The ceiling of an air shower has two rails per roof half, which run across the passage. One leg of each is fixed to the roof; the other hangs free. A bar at mid-span should tie the two free legs together.

- The free legs face each other 688 apart, upright and 20 high. Take their lower edge as z = 0.
- The bar must not hang below the rails, because loads pass underneath, and should not stand above them, because wires lie there.
- It carries only its own weight.
- Clean air blows past it and it is wiped with isopropanol, so nothing may flake.
- 240 a year.

With no load but itself, the bar needs only enough shape to stay straight and to meet both legs squarely. A shallow channel does that: 688 long, 20 high like the rails, and 65 wide. Its back is at the bottom, flush with the rails' undersides, so the ceiling shows one smooth face and the open side is hidden above.

I fold it from 1.0 mm 304, which needs no paint that could flake. The film stays on until it is welded in. It weighs about 0.6 kg. The ends are cut square and butt against the rails' legs, where back and flanges give a weld line over the full height. There are no holes.

The part in FreeCAD (millimetres):

```python
"""Cross bar."""

import FreeCAD as App
import Part
from FreeCAD import Vector

MODULE_L = 800
SHEET = 1
STILE_W = 55
END_Y = MODULE_L / 2
OPENING_Y = END_Y - STILE_W
RAIL_H = 20
CROSS_BAR_W = 65


def rounded_block(w, h, length, z, radius):
    """A block along y standing on z, with its two long bottom edges rounded."""
    block = Part.makeBox(w, length, h, Vector(-w / 2, -length / 2, z))
    edges = [
        e for e in block.Edges
        if abs(e.CenterOfMass.z - z) < 1e-4 and abs(abs(e.CenterOfMass.x) - w / 2) < 1e-4
    ]
    return block.makeFillet(radius, edges)


def channel(w, h, length, t):
    """A folded channel along y with its back on z = 0."""
    outer = rounded_block(w, h, length, 0, 2 * t)
    inner = rounded_block(w - 2 * t, h, length, t, t)
    return outer.cut(inner)


result = channel(CROSS_BAR_W, RAIL_H, 2 * (OPENING_Y - SHEET), SHEET)
Part.show(result)
```
